At each corner of a drone's deck a flat bar reaches out to a small trim rotor, and this post holds the bar up. Taking the deck's top face as datum, the bar's underside is at 25 mm. The deck is 3 mm thick and the bar 4 mm thick and 14 mm wide; both have two 3.4 mm holes, 7 mm apart, centred on the post. The rotor lifts 8 N at 114 mm to the side of the post. The bar must not swing round. The post stands inside a vented body where damp air passes, and 1,600 are made each year.

The rotor's 8 N at 114 mm puts 0.9 N·m on the post. Two M3 screws at each end hold this and stop the bar from turning, which one central screw would do only by friction. With a 7 mm lever from the post's edge, the pair of screws sees about 130 N, little for M3.

The post is a plain cylinder 25 mm long, turned from 6061 bar. It is 14 mm across, as wide as the bar, so the bar seats on the full face. The two threads stand 3.5 mm either side of the middle and keep 2 mm of metal outside them.

Each thread is 7.5 mm deep in a 9 mm drilled hole. That leaves 7 mm solid between the holes from the two ends. Both ends are alike, so the post cannot be fitted upside down. The rims are broken by 0.3 mm.

The part in CadQuery (millimetres):

```python
"""Outrigger post."""

import cadquery as cq

SIDES = (1, -1)
ARM_Z = 212
PLATE_T = 3
CLAMP_H = 15
DECK_UNDER = ARM_Z + CLAMP_H
DECK_TOP = DECK_UNDER + PLATE_T
POST_D = 14
POST_SCREW = 3.5
POST_TAP = 7.5
OUTRIGGER_Z = 255
POST_L = OUTRIGGER_Z - DECK_TOP

PITCH = {3: 0.5, 4: 0.7, 5: 0.8, 6: 1}
TAP_RUNOUT = 3  # pitches of drilled hole under a blind thread


def tapped(body, face, points, d, depth):
    body = body.faces(face).workplane().pushPoints(points).hole(d, depth)
    return body.faces(face).workplane().pushPoints(points).hole(d - PITCH[d], depth + TAP_RUNOUT * PITCH[d])


POST_HOLES = [(s * POST_SCREW, 0) for s in SIDES]

post = cq.Workplane("XY").circle(POST_D / 2).extrude(POST_L).edges("%CIRCLE").chamfer(0.3)
for face in ("<Z", ">Z"):
    post = tapped(post, face, POST_HOLES, 3, POST_TAP)

result = post
```
